One grip of a pair of pruning shears, this piece passes the hand's 300 N, applied at y = -110, to the steel tang of the blade. The origin is on the pivot axis, in the handle's middle plane, with the jaws along +y and the tool shut. The tang lies from z = 1.5 to 4.5 and tapers from x = 10.9 to 19.7 at y = -48 down to 13.5 to 19.2 at its end, y = -100. A 4 mm rivet passes at (14.4, -27.3). The handle also covers the blade round the pivot, under a cap with a 12 mm neck and an 18.5 mm dome whose underside is at z = 8.25; it must not be clamped there. A return spring, 13.3 mm outside with 1 mm wire, seats at x = 8, y = -32.5, z = 0. The opposite handle mirrors the grip and closes 3 degrees further, leaving at least 8 mm. Outdoor use; 200,000 a year.

Glass-filled nylon, PA6-GF30, is stiff, stands the weather and can be moulded with every seat in place. The mould parts along the middle plane, and side cores form the socket, the spring seat, the hollow tail and the seam's 0.3 mm notch along the inner side, which would catch in the mould's halves.

The socket follows the tang's taper, so the tang wedges tight when driven in, and two ledges rise to grip its last 4 mm from below. Since the tang ends 10 mm short of the hand's force, the plastic bends with only 3 N·m. Beside the tang's end, the walls are about 2 mm thick on the inner side and 3 to 4 mm on the outer.

A boss 3.5 mm thick reaches over the pivot. Its hole is 12.3 mm at the narrow end and its top is at z = 8, so it clears both neck and dome.

The spring sits in a recess, on a hollow peg 11.4 mm across; the coil's bore is 11.3 mm, so the peg grips it. The tail is scooped hollow toward the other handle and keeps about 10 mm of gap at full squeeze.

The part in CadQuery (millimetres):

```python
"""Blade handle."""

from math import cos, radians, sin, tan
import cadquery as cq

MID = 9.5  # the handle's middle plane above the floor, with the tool lying on its side
TOP = 8  # flat faces of the handles' heads
SHEAR = 1.5  # the plane in which blade and hook slide
BLADE_T = 3
BLADE_CEILING = SHEAR + BLADE_T
NECK_D = 12
NECK_PLAY = 0.3
BOSS_T = TOP - BLADE_CEILING
RIVET_AT = (14.4, -27.3)
FASTENER_HOLE = 4.2
SPRING_Y = -32.5
SPRING_D = 13.3
SPRING_WIRE = 1
SEAT_X = 8
PEG_GRIP, PEG_LAND, PEG_L, PEG_TAPER, PEG_CORE = 0.1, 2, 4.5, 15, 6.5
PEG_D = SPRING_D - 2 * SPRING_WIRE + PEG_GRIP
MOUTH = [(-24.5, 7, 6), (-37, 7, 8), (-47, 0, 0.5), (-37, -7, 8), (-24.5, -7, 6)]  # y, z, corner radius
TANG_END = -100
GRIP = [
    (-11, 7, 12, 22.4, 8.6, 0.95, 0.68),
    (-19, 6.8, 12, 24.6, 8.8, 0.95, 0.75),
    (-27, 6.6, 12, 26.5, 8.8, 0.95, 0.8),
    (-35, 6.5, 12.5, 27.5, 8.8, 0.95, 0.8),
    (-43, 6.5, 14, 26, 8.4, 0.8, 0.7),
    (-51, 7.3, 15, 23.7, 7.9, 0.65, 0.62),
    (-60, 8.5, 15.5, 22.8, 7.8, 0.6, 0.62),
    (-70, 9.8, 16, 22.9, 7.9, 0.6, 0.62),
    (-80, 10.5, 16.7, 23.4, 8, 0.6, 0.6),
    (-90, 10.8, 17, 23.6, 8, 0.6, 0.6),
    (-100, 10.8, 16.5, 23.4, 8.1, 0.6, 0.6),
    (-109, 10.6, 14.5, 22.8, 8.3, 0.65, 0.58),
    (-117, 9.2, 11.5, 22, 9, 0.7, 0.58),
    (-125, 7, 10, 20.8, 9.5, 0.7, 0.58),
    (-132, 6, 9, 19.2, 9.2, 0.7, 0.58),
    (-137, 6, 8.5, 17, 7.7, 0.6, 0.58),
    (-140.5, 6, 8.3, 13.8, 4.8, 0.55, 0.55),
    (-142, 7, 8.2, 10, 1.2, 0.55, 0.55),
]
SCOOP = [
    (-116, 5, 8, 14, 3.5, 0.55, 0.6),
    (-117.5, 5, 8, 18.2, 6.5, 0.55, 0.6),
    (-121, 5, 8, 19.6, 7.7, 0.55, 0.6),
    (-126, 5, 8, 18.8, 7.8, 0.55, 0.6),
    (-131.5, 5, 8, 17.5, 7.5, 0.55, 0.58),
    (-136, 5, 8, 15.5, 6.2, 0.55, 0.58),
    (-139, 5, 8, 12.8, 3.8, 0.55, 0.55),
    (-140.3, 5, 8, 9.8, 1, 0.55, 0.55),
]
SCOOP_RIM = [(0, -100, 0), (10.6, -114.5, 3), (8.8, -144, 0), (0, -144, 0)]
SEAM_W, SEAM_DEPTH, DRAFT, HEAD_END = 0.8, 0.3, 2, -60  # the heads are flat as far back as HEAD_END
BOSS_R, BOSS_FROM, BOSS_TO, BOSS_SIDE, BOSS_EDGE = 11.3, 30, 243, 21.5, 1
BOSS_ROOT = [(8.8, -31), (17, -31)]
POCKET = [(-14, 14, 0), (27, 14, 0), (27, -14.5, 0), (21.2, -14.5, 1), (24.4, -35, 15), (20.8, -48, 2),
          (9.6, -48, 0.5), (9.6, -26.8, 1), (-14, -26.8, 0)]
SOCKET = [(40, 10.1, 20.5), (-48, 10.9, 19.7), (-82, 13.3, 19.4), (-121, 13.7, 19)]  # y, inner x, outer x
POCKET_DRAFT, SOCKET_DRAFT, SOCKET_FLOOR, SOCKET_R, LEDGE_W, LEDGE_GRIP = 3, 1, -5, 1.2, 1, 4


def rounded(corners):
    face = cq.Face.makeFromWires(cq.Wire.makePolygon([cq.Vector(x, y, 0) for x, y, _ in corners], close=True))
    for x, y, radius in corners:
        if radius:
            at = cq.Vector(x, y, 0)
            corner = min(face.Vertices(), key=lambda v: (v.Center() - at).Length)
            face = face.fillet2D(radius, [corner])
    return face.outerWire()


def flared(corners, height, angle):
    """A prism that widens from its rounded outline towards the given height."""
    outline = rounded(corners)
    wide = outline.offset2D(abs(height) * tan(radians(angle)), "intersection")[0]
    return cq.Solid.makeLoft([outline, wide.moved(cq.Location((0, 0, height)))])


def section(y, inner, crest, outer, high, full_in, full_out, seam=True):
    """Four Bezier quarters that lean in from the parting; the seam is a notch on the inner side."""
    lean, lip, edges = high * tan(radians(DRAFT)), SEAM_W / 2 * seam, []
    for up in (1, -1):
        for x, z, full, way in ((inner, lip, full_in, 1), (outer, 0, full_out, -1)):
            poles = (x, z), (x + way * lean * full, z + (high - z) * full), (crest + (x - crest) * full, high), (crest, high)
            edges.append(cq.Edge.makeBezier([cq.Vector(u, y, up * v) for u, v in poles]))
        if seam:
            edges.append(cq.Edge.makeLine(cq.Vector(inner + SEAM_DEPTH, y, 0), cq.Vector(inner, y, up * lip)))
    return cq.Wire.assembleEdges(edges)


def grip():
    body = cq.Workplane(obj=cq.Solid.makeLoft([section(*row) for row in GRIP]))
    for z in (TOP + 2, -TOP - 2):
        body = body.cut(cq.Workplane(origin=(0, HEAD_END, z)).box(60, 60, 4, centered=(True, False, True)))
    return body


def side_hollows():
    """The scoop of the tail with its flat rim, and the mouth in which the spring sits."""
    scoop = cq.Solid.makeLoft([section(*row, seam=False) for row in SCOOP])
    rim = cq.Workplane().add(rounded(SCOOP_RIM)).toPending().extrude(MID + 1, both=True)
    mouth = flared(MOUTH, -SEAT_X, DRAFT).moved(cq.Location(cq.Plane.named("YZ", (SEAT_X, 0, 0))))
    return cq.Workplane(obj=scoop).union(rim).union(mouth)


def pocket():
    """The room in the head, open underneath, in which the tang is fastened."""
    return flared(POCKET, -BLADE_CEILING - MID, POCKET_DRAFT).moved(cq.Location((0, 0, BLADE_CEILING)))


def socket():
    """The bore that cores the grip. The tang is driven into its taper, between flat faces above and two ledges below,
    which rise with the core's draft until they grip the tang's end."""
    rings = []
    for y, inner, outer in SOCKET:
        fall = (y - TANG_END - LEDGE_GRIP) * tan(radians(SOCKET_DRAFT))
        wall = [(0, BLADE_CEILING, 0), (0, SHEAR - fall, 0), (LEDGE_W, SHEAR - fall, 0),
                (LEDGE_W, SOCKET_FLOOR - fall, SOCKET_R)]
        corners = [(inner + step, z, r) for step, z, r in wall] + [(outer - step, z, r) for step, z, r in wall[::-1]]
        rings.append(rounded(corners).moved(cq.Location(cq.Plane.named("XZ", (0, y, 0)))))
    return cq.Solid.makeLoft(rings, True)


def boss():
    """The cheek of the blade handle that reaches forward over the pivot."""
    start, middle, end = [
        (BOSS_R * cos(radians(a)), BOSS_R * sin(radians(a))) for a in (BOSS_FROM, (BOSS_FROM + BOSS_TO) / 2, BOSS_TO)
    ]
    side = (start[0] + BOSS_SIDE * sin(radians(BOSS_FROM)), start[1] - BOSS_SIDE * cos(radians(BOSS_FROM)))
    return (
        cq.Workplane("XY", origin=(0, 0, BLADE_CEILING))
        .moveTo(*start)
        .threePointArc(middle, end)
        .tangentArcPoint(BOSS_ROOT[0], relative=False)
        .lineTo(*BOSS_ROOT[1])
        .lineTo(*side)
        .close()
        .extrude(BOSS_T, taper=DRAFT)
        .faces(">Z")
        .edges("not <Y")
        .fillet(BOSS_EDGE)
    )


def peg():
    """The hollow peg that holds the spring."""
    land_r = PEG_D / 2 - PEG_LAND * tan(radians(SOCKET_DRAFT))
    tip_r = land_r - (PEG_L - PEG_LAND) * tan(radians(PEG_TAPER))
    core_r = PEG_CORE / 2 + PEG_L * tan(radians(DRAFT))
    return (
        cq.Workplane("XY", origin=(0, SPRING_Y, 0))
        .polyline([
            (SEAT_X, PEG_CORE / 2),
            (SEAT_X, PEG_D / 2),
            (SEAT_X - PEG_LAND, land_r),
            (SEAT_X - PEG_L, tip_r),
            (SEAT_X - PEG_L, core_r),
        ])
        .close()
        .revolve(360, (0, 0, 0), (1, 0, 0))
    )


neck_r = (NECK_D + NECK_PLAY) / 2
neck = cq.Solid.makeCone(neck_r, neck_r + BOSS_T * tan(radians(DRAFT)), BOSS_T, cq.Vector(0, 0, BLADE_CEILING))
rivet = cq.Workplane("XY").center(*RIVET_AT).circle(FASTENER_HOLE / 2).extrude(MID + 1, both=True)

result = (
    grip()
    .cut(socket())
    .cut(pocket())
    .union(boss())
    .cut(side_hollows())
    .union(peg())
    .cut(neck)
    .cut(rivet)
)
```
